The outer half of a toy robot's left shin and foot carries the foot's gearbox and closes against an inner half at z = 0; from the floor under the knee x runs rearward, y up and z outward. The thigh's tongue, 15.6 mm thick, swings 14° each way about (0, 90.2) on the inner half's post, which ends at z = 10, and a 4 mm steel pin at (14, 84.2), held by both halves, reaches z = 14 and carries the 8 mm eye of a link that swings beside the tongue. The gearbox has two lugs with 2.9 mm holes at (-7.6, 33) and (16, 41.1), faces at z = 16.5, that need 5.2 mm of thread, and its motor lies at (0, 49.3); a sole meets the foot's lower edge (y = 17 at the toe, 7 at the heel) with a post at (-20, 14.5, 21.5), and a 22 mm trim cap with a peg sits at (8, 38.5, 25.6). A child may pull 10 N sideways at the sole; 100,000 yearly.

Shin and foot are one ABS moulding, 1.6 mm thick, because a joint at the ankle would only add a seam in the path of the child's pull.

All screws but the sole's enter from the inner side, so this half holds the bosses and its face stays clean. Four tie the halves together. The one at the knee stands at z = 9 and enters the inner half's post by 1 mm, which supports the post at both ends. The slot for the tongue leaves 0.3 mm a side.

Two more bosses carry the gearbox. The rear one lies under the pad for the trim cap, where the foot is deep enough for a 7.6 mm pilot. A rib at the motor, 0.05 mm from the gearbox, props its upper end.

The steel pin presses into a 3.96 mm bore and stops on a shoulder at z = 14. A beam above the sole's post takes the sole screw. Solid, 5.6 mm wide on a 1.6 mm wall, it would leave a sink mark on the face. So the slide that forms its pilot has a second core, 4 mm wide and 6.6 mm deep, which leaves 1.7 mm round the pilot and clears the 2.3 mm from there to the wall. Only webs of 0.9 to 1 mm, 0.6 of the wall, then meet the face; a 2.6 mm core would leave 1.5 mm, nearly the wall's own thickness. If the child's whole 10 N hung on this screw, 5 mm from the wall, the webs would bear 3 N/mm². The cap's seat has a keyway, so its point can't turn.

CAD program (CadQuery, mm):

```python
"""Shin outer left."""

import math
import cadquery as cq

THIN = 1.5
RIB = 1.4
DRAFT = 1
PIN_DRAFT = 0.6
SHUT_OFF = 3  # of windows, where cavity and core meet
HEM_RISE = 1.3  # at the seam: the hems of torso and feet lean, so that the mould shuts off on them
SKIN_DRAFT = 2.5  # of sculpted shells, at the seam
PLAY = 0.15  # a side, in moulded bearings
FIT = 0.05  # a side, between pieces that are set in each other
LEAD_IN = 0.4
LINE = 0.5  # width of a panel line
LINE_DEEP = 0.2
SECTIONS = 18  # of a sculpted shell
REACH = 45  # past the top of any half shell
SCREW = (2.6, 8, 4.9, 2.2, 2.05, 5.6)
STRIDE = 14  # each thigh, from plumb to its stop
HIP = (37.4, -2, 145)
THIGH_L = 56.5
KNEE_Y = HIP[2] - THIGH_L * math.cos(math.radians(STRIDE))
LINK_PIN = (14, -6)  # from the hip and from the knee
LINK_PIN_D = 4
KNEE_PIN_L = 28
LINK_PIN_BOSS = 7.4
KNURL_GRIP = 0.04  # a moulded hole is this much smaller than the pin; the one pressed in here is plain, without a knurl
KNEE_R, KNEE_TONGUE, KNEE_HALF = 12.5, 7.8, 19
SHIN = ((40, -20, 22, 21.5, 21.5, 0.3), (47, -23.5, 25, 24.8, 24.8, 0.3), (57, -26.6, 27.5, 27.5, 27.5, 0.3), (67, -27.8, 27, 28, 28, 0.3), (76, -27.8, 24.5, 26, 26, 0.3),
        (83, -27.2, 21.5, 23.5, 23.5, (0.35, 0.5)), (91, -26.5, 20, 22.5, 22.5, (0.35, 0.6)))
SHIN_TOP, SHIN_WALL = 88.4, 1.6
FOOT = ((4, -59, 34.5, 28.3, 28.3, (0.85, 0.75)), (17, -59.5, 35, 28.3, 28.3, (0.85, 0.75)), (25, -58.5, 34.5, 27.8, 27.8, (0.8, 0.7)), (32, -54, 32.5, 26.5, 26.5, (0.75, 0.55)),
        (37, -45.5, 30.5, 25.5, 25.5, (0.7, 0.5)), (42, -33, 28, 24.5, 24.5, (0.65, 0.45)), (47, -23, 25, 23.3, 23.3, (0.45, 0.4)), (52, -19, 22, 21, 21, 0.3))
FOOT_HEM = [(-66, 17), (-39, 17), (-36, 14.5), (11, 7), (42, 7)]
STRAP = [(3, 21, 1.5), (-16, 34, 40), (-28, 44), (-29, 48), (-43, 43), (-39.5, 33, 20), (-35, 25, 2)]
STRAP_OVAL = (-33.8, 39)
SKIRT = [(-32, 12, 0), (-30, 19, 2), (8, 13.5, 2), (12.5, 5, 0)]
TOE_PLATE = (-53.5, -45, 15.5)
TOE_LINE = [(-40.5, 15), (-39.5, 27, 15), (-46, 41)]
SHIN_MARK = [(-18, 63), (-9, 62), (-11, 71), (-15, 71.5)]
ANKLE = (8, 38.5, 25.6)
ANKLE_R, ANKLE_POINT = 11, 165
ANKLE_KEY = (0.7, 5.2)  # sets the cap's point: half width, reach
SHIN_SCREWS = [(0, KNEE_Y, 9), (-19, 73.5, 9), (-48.3, 28.7, -1), (25, 27, 8)]
SOLE_SCREW = (-20, 14.5, 21.5)
SOLE_CORE = (4, 6.6)  # hollows the sole screw's beam between pilot and wall, against a sink mark: width, depth
TYRE_R = 11.5
DRIVE_AT = (13, TYRE_R)
DRIVE_TILT = 19
MODULE = 0.5
PINION, BIG, SMALL, AXLE_GEAR = 8, 30, 12, 26  # teeth
GEAR_Y = [MODULE * (AXLE_GEAR + SMALL + k * (BIG + SMALL)) / 2 for k in range(3)]
MOTOR_Y = GEAR_Y[-1] + MODULE * (BIG + PINION) / 2
CASE_RIM = 15
CASE_EARS = [(-12.5, 27), (12.5, 27)]  # the rear screw lies under the ankle pad, where the shin is deep enough for it


def tan(degrees):
    return math.tan(math.radians(degrees))


def path(points, radius=0, grow=0.0, closed=True):
    """Edges through corners (x, y) or (x, y, radius), set off to the outside (or the right) by grow."""
    spots = [cq.Vector(*p[:2]) for p in points]
    sense = math.copysign(1, sum(a.cross(b).z for a, b in zip(spots, spots[1:] + spots[:1]))) if closed else 1
    corners = []
    for k, spot in enumerate(spots):
        come, go = (spot - spots[k - 1]).normalized(), (spots[(k + 1) % len(spots)] - spot).normalized()
        if not closed:
            come, go = go if k == 0 else come, come if k == len(spots) - 1 else go
        out = cq.Vector(come.y + go.y, -come.x - go.x) * (sense / (1 + come.dot(go)))
        turn, r = math.atan2(come.cross(go).z, come.dot(go)), points[k][2] if len(points[k]) > 2 else radius
        r = max(r + grow * sense * math.copysign(1, turn), 0) if r and abs(turn) > 0.01 else 0
        at, run = spot + out * grow, r * math.tan(abs(turn) / 2)
        middle = at + (go - come).normalized() * (r * (1 / math.cos(turn / 2) - 1)) if r else None
        corners.append((at - come * run, middle, at + go * run))
    edges = []
    for k, (start, middle, end) in enumerate(corners):
        if middle is not None:
            edges.append(cq.Edge.makeThreePointArc(start, middle, end))
        following = corners[(k + 1) % len(corners)][0]
        if (closed or k < len(corners) - 1) and (following - end).Length > 1e-5:
            edges.append(cq.Edge.makeLine(end, following))
    return edges


def outline(points, radius=0, grow=0.0):
    face = cq.Face.makeFromWires(cq.Wire.assembleEdges(path(points, radius, grow)), [])
    return face if face.normalAt().z > 0 else cq.Face.makeFromWires(cq.Wire.assembleEdges(path(points[::-1], radius, grow)), [])


def stroke(points, radius=0, width=LINE):
    """A narrow band along an open line."""
    left, right = (path(points, radius, way * width / 2, closed=False) for way in (-1, 1))
    ends = [cq.Edge.makeLine(left[0].startPoint(), right[0].startPoint()), cq.Edge.makeLine(left[-1].endPoint(), right[-1].endPoint())]
    return cq.Face.makeFromWires(cq.Wire.assembleEdges([*left, *right, *ends]), [])


def border(points, radius=0, width=LINE):
    """A narrow band along a closed line."""
    outer, inner = (outline(points, radius, way * width / 2).outerWire() for way in (1, -1))
    return cq.Face.makeFromWires(outer, [inner])


def oblong(x0, x1, y0, y1):
    return [(x0, y0), (x1, y0), (x1, y1), (x0, y1)]


def prism(face, z0, z1, draft=0.0):
    """The face as it stands at z0, drawn out to z1; draft narrows it on the way."""
    solid = cq.Solid.extrudeLinear(face, cq.Vector(0, 0, abs(z1 - z0)), draft)
    return (solid if z1 > z0 else solid.mirror("XY")).moved(cq.Location(cq.Vector(0, 0, z0)))


def cone(x, y, d, z0, z1, draft=PIN_DRAFT):
    """A round of diameter d at z0 that runs to z1; draft narrows it on the way."""
    length = abs(z1 - z0)
    at = cq.Plane((x, y, z0), xDir=(0.6, 0.8, 0), normal=(0, 0, z1 - z0))
    return cq.Solid.makeCone(d / 2, d / 2 - length * tan(draft), length).moved(cq.Location(at))


def turned(profile, x=0, y=0, inset=0.0):
    """A round body from rising corners (along the axis, radius, corner radius)."""
    half = outline([(profile[0][0], -inset), *profile, (profile[-1][0], -inset)], grow=-inset)
    body = cq.Solid.revolve(half, 360, cq.Vector(0, 0, 0), cq.Vector(1, 0, 0))
    return body.moved(cq.Location(cq.Plane((x, y, 0), xDir=(0, 0, 1), normal=(-0.68, 0.73, 0))))


def eased(rows, count):
    """Rows at even steps, on curves that pass through the given ones and never overshoot them."""
    steps = [math.hypot(b[0] - a[0], max(abs(v - u) for u, v in zip(a[1:4], b[1:4]))) for a, b in zip(rows, rows[1:])]
    rates = [[(v - u) / h for u, v in zip(a, b)] for a, b, h in zip(rows, rows[1:], steps)]
    slopes = [rates[0], *([2 * p * q / (p + q) if p * q > 0 else 0 for p, q in zip(a, b)] for a, b in zip(rates, rates[1:])), rates[-1]]
    out = []
    for i in range(count):
        s, k = i * sum(steps) / (count - 1), 0
        while k < len(steps) - 1 and s > steps[k]:
            s, k = s - steps[k], k + 1
        t, h = s / steps[k], steps[k]
        out.append([(1 + 2 * t) * (1 - t) ** 2 * a + t * (1 - t) ** 2 * h * p + t * t * (3 - 2 * t) * b + t * t * (t - 1) * h * q for a, b, p, q in zip(rows[k], rows[k + 1], slopes[k], slopes[k + 1])])
    return out


def set_in(rows, inset):
    """The rows of the surface that lies inset under the given one."""
    lines = []
    for column, way in ((1, -1), (2, 1), (3, 1)):
        ahead = [cq.Vector(b[0] - a[0], b[column] - a[column]).normalized() for a, b in zip(rows[:1] + rows, rows[1:] + rows[-1:])]
        lines.append([(row[0] + inset * way * d.y, row[column] - inset * way * d.x) for row, d in zip(rows, ahead)])

    def value_at(line, at):
        k = min(max(sum(p[0] <= at for p in line), 1), len(line) - 1)
        (t0, v0), (t1, v1) = line[k - 1:k + 1]
        return v0 + (v1 - v0) * min(max((at - t0) / (t1 - t0), 0), 1)

    return [(at, value_at(lines[0], at), value_at(lines[1], at), high, *row[4:]) for (at, high), row in zip(lines[2], rows)]


def arch(fullness, past):
    """Poles of a half section of unit size, each end from an ellipse (0) to nearly square (1), run on past the seam."""
    left, right = ([r + (s - r) * full for r, s in zip((1, 1 + 0.45j, 0.77 + 0.9j, 0.29 + 1.2j), (1, 1 + 1.015j, 1 + 1.015j, 1 + 1.015j))] for full in fullness)
    poles = right + [-p.conjugate() for p in reversed(left)]
    for t in (1 + past, (1 + 2 * past) / (1 + past)):
        longer = []
        while poles:
            longer.append(poles[0])
            poles = [p + (q - p) * t for p, q in zip(poles, poles[1:])]
        poles = longer[::-1]
    return poles


def skin(rows, inset=0.0):
    """A smooth body through rows (Y, X from, X to, height above the seam, below it, fullness): the half above the seam."""
    fine = eased([(*r[:4], *(r[5] if isinstance(r[5], tuple) else (r[5], r[5]))) for r in rows], 4 * SECTIONS + 1)
    wires = []
    for y, a, b, high, *full in (set_in(fine, inset) if inset else fine)[::4]:
        half, lean = (b - a) / 2, high * tan(SKIN_DRAFT)
        poles = [cq.Vector((a + b) / 2 + p.real * (half - lean * p.imag), y, high * p.imag) for p in arch(full, 0.02 + 0.004 * inset)]
        back = [poles[-1], cq.Vector((a + b) / 2, y, -(half + 2 * inset + 4)), poles[0]]
        wires.append(cq.Wire.assembleEdges([cq.Edge.makeBezier(poles), cq.Edge.makeBezier(back)]))
    return cq.Solid.makeLoft(wires)


def half_shell(body, room, inside):
    """The upper half of a body, less its room; ribs and bosses stay standing in the room, and may reach past the seam."""
    below = cq.Solid.makeBox(900, 900, 200, cq.Vector(-450, -450, -200))
    above = cq.Solid.makeBox(900, 900, 200, cq.Vector(-450, -450, 0))
    shell = body.cut(below).cut(room.cut(*inside))
    proud = [piece.cut(above) for piece in inside if min(corner.Z for corner in piece.Vertices()) < -0.01]
    return shell.fuse(*proud) if proud else shell


def raised(body, faces):
    """Panels with these outlines that reach up to a larger body. On a steep flank they end at a level, which leaves no feather edge."""
    return [piece for face in faces for piece in prism(face, -0.3, REACH, DRAFT / 1.5).intersect(body).Solids()]


def engraved(body, faces):
    """Cutters for panel lines that reach down to a smaller body."""
    return [piece for face in faces for piece in prism(face, -0.3, REACH).cut(body).Solids()]


def rib(points, end):
    """A rib with this outline at its free end, which grows toward the shell."""
    return prism(outline(points, grow=(REACH - end) * tan(PIN_DRAFT)), REACH, end, PIN_DRAFT)


def pilot(x, y, z0, z1):
    return cone(x, y, SCREW[4] + 0.1, z0, z1)


def bosses(joints):
    return [cone(x, y, SCREW[5], level, REACH, -PIN_DRAFT).cut(pilot(x, y, level - 0.1, REACH + 1)) for x, y, level in joints]


def upright(face, y0, y1, draft=0.0):
    """A prism along Y with an outline in (X, -Z)."""
    return prism(face, y0, y1, draft).moved(cq.Location(cq.Plane((0, 0, 0), xDir=(1, 0, 0), normal=(0, 1, 0))))


DRIVE = cq.Location(cq.Vector(*DRIVE_AT, 0), cq.Vector(0, 0, 1), DRIVE_TILT)
KNEE_POST = (LINK_PIN[0], KNEE_Y + LINK_PIN[1])


def shin_body(inset=0.0):
    """Shin and foot in one, with the knee's cheek and the pad for the ankle cap."""
    below = prism(outline(oblong(-40, 40, 30, SHIN_TOP + 0.15 - inset)), -3, 35, PIN_DRAFT)
    shin, foot = skin(SHIN, inset), skin(FOOT, inset)
    cheek = [(2, KNEE_R + 0.2), (KNEE_HALF, KNEE_R - 0.1, 4)]
    if not inset:
        cheek += [(KNEE_HALF, 7), (KNEE_HALF + 0.7, 6.6)]
        shin = shin.fuse(*raised(skin(SHIN, -0.6), [outline(oblong(-35, 35, SHIN_TOP - 3.2, SHIN_TOP + 1.5))]),
                         *raised(skin(SHIN, -0.9), [outline(oblong(16, 22, 53, 62), 1.5)]))
        foot = foot.fuse(*raised(skin(FOOT, -1), [outline(STRAP), outline(SKIRT)]), *toe_plates())
    pad = cone(*ANKLE[:2], 2 * (ANKLE_R - 0.3 - inset), ANKLE[2] + 0.1 - inset, 15, -3)
    return shin.intersect(below).fuse(foot).fuse(turned(cheek, 0, KNEE_Y, inset), pad)


def shin_openings():
    """The foot's hem, and the slot for the thigh's tongue and the link."""
    hem = prism(outline([*FOOT_HEM, (42, 0), (-66, 0)], grow=HEM_RISE), -1, 31, SHUT_OFF)
    return [hem, prism(outline(oblong(-KNEE_R - 0.9, LINK_PIN[0] + 4.4, KNEE_Y - 6, KNEE_Y + 15)), -1, KNEE_TONGUE + 2 * PLAY, SHUT_OFF)]


def sole_pilot():
    x, y, z = SOLE_SCREW
    hole = turned([(y - 1, SCREW[4] / 2 + 0.05), (y, SCREW[4] / 2 + 0.05), (y + 8, SCREW[4] / 2 - 0.03)])
    return hole.moved(cq.Location(cq.Vector(x, 0, z), cq.Vector(1, 0, 0), -90))


def toe_plates():
    """A plate on the toe cap, with slats."""
    def pad(x0, x1, far, high):
        plan = outline([(x0 - 0.2, 1), (x0, -far, 0.5), (x1, -far, 0.5), (x1 + 0.2, 1)])
        return upright(plan, 26, 45).intersect(skin(FOOT, -high))

    x0, x1, far = TOE_PLATE
    slats = [(x0 + 1.3 + 2.1 * k, x0 + 2.5 + 2.1 * k) for k in range(3)]
    return [pad(x0, x1, far, 0.4), *(pad(*slat, far - 3, 0.8) for slat in slats)]


def ankle_seat():
    """For the cap's rim, peg and key."""
    (x, y, z), (half, reach) = ANKLE, ANKLE_KEY
    keyway = prism(outline(oblong(0, reach + 0.1, -half - 0.1, half + 0.1)), 22, z + 1)
    return [turned([(22, 4), (z, 4), (z, ANKLE_R + PLAY), (30, ANKLE_R + 0.3)], x, y),
            keyway.moved(cq.Location(cq.Vector(x, y, 0), cq.Vector(0, 0, 1), ANKLE_POINT))]


def shin(inside):
    x, y, z = SOLE_SCREW
    wide, deep = SOLE_CORE
    core = upright(outline(oblong(x - wide / 2, x + wide / 2, -(REACH + 1), -(z + SCREW[5] / 2))), y - 1, y + deep, PIN_DRAFT)  # on the pilot's slide; the shell's wall ends it
    beam = rib(oblong(x - SCREW[5] / 2, x + SCREW[5] / 2, y + 0.03, y + 7.5), z - SCREW[5] / 2).cut(core)
    shell = half_shell(shin_body(), shin_body(SHIN_WALL), [*inside, beam]).cut(*shin_openings(), sole_pilot(), *ankle_seat())
    oval = border(oblong(-3.8, 3.8, -1.3, 1.3), 1.25).moved(cq.Location(cq.Vector(*STRAP_OVAL, 0), cq.Vector(0, 0, 1), 30))
    lines = [*engraved(skin(SHIN, LINE_DEEP), [border(SHIN_MARK, 1.5), stroke([(3, 81), (-8, 83, 20), (-19, 83.8)])]),
             *engraved(skin(FOOT, LINE_DEEP), [stroke(TOE_LINE)]),
             *engraved(skin(FOOT, LINE_DEEP - 1), [oval])]
    return shell.cut(*lines)


def drive_spot(x, y):
    return (DRIVE * cq.Location(cq.Vector(x, y, 0))).toTuple()[0][:2]


def knee_socket(bore):
    """For the link's pin, which stops on a shoulder."""
    mouth, end = KNEE_TONGUE + 0.6, KNEE_PIN_L / 2
    hole = [(mouth - 0.1, bore / 2 + LEAD_IN), (mouth + LEAD_IN, bore / 2), (end, bore / 2), (end, 1.4), (REACH + 1, 1.1)]
    return cone(*KNEE_POST, LINK_PIN_BOSS, mouth, REACH, -PIN_DRAFT).cut(turned(hole, *KNEE_POST))


def make_shin_outer_left():
    top = CASE_RIM + THIN
    mounts = bosses([(*drive_spot(*ear), top) for ear in CASE_EARS])
    prop = rib(oblong(-5, 5, MOTOR_Y - RIB / 2, MOTOR_Y + RIB / 2), top + FIT).moved(DRIVE)
    outer = shin([*bosses(SHIN_SCREWS), *mounts, prop, knee_socket(LINK_PIN_D - KNURL_GRIP)])
    return (
        cq.Workplane(obj=outer)
        .cut(cq.Workplane(obj=pilot(*drive_spot(*CASE_EARS[1]), top - 0.1, ANKLE[2] + 0.1 - SHIN_WALL)))  # round to its end, through the pad's flank
    )


result = make_shin_outer_left()
```
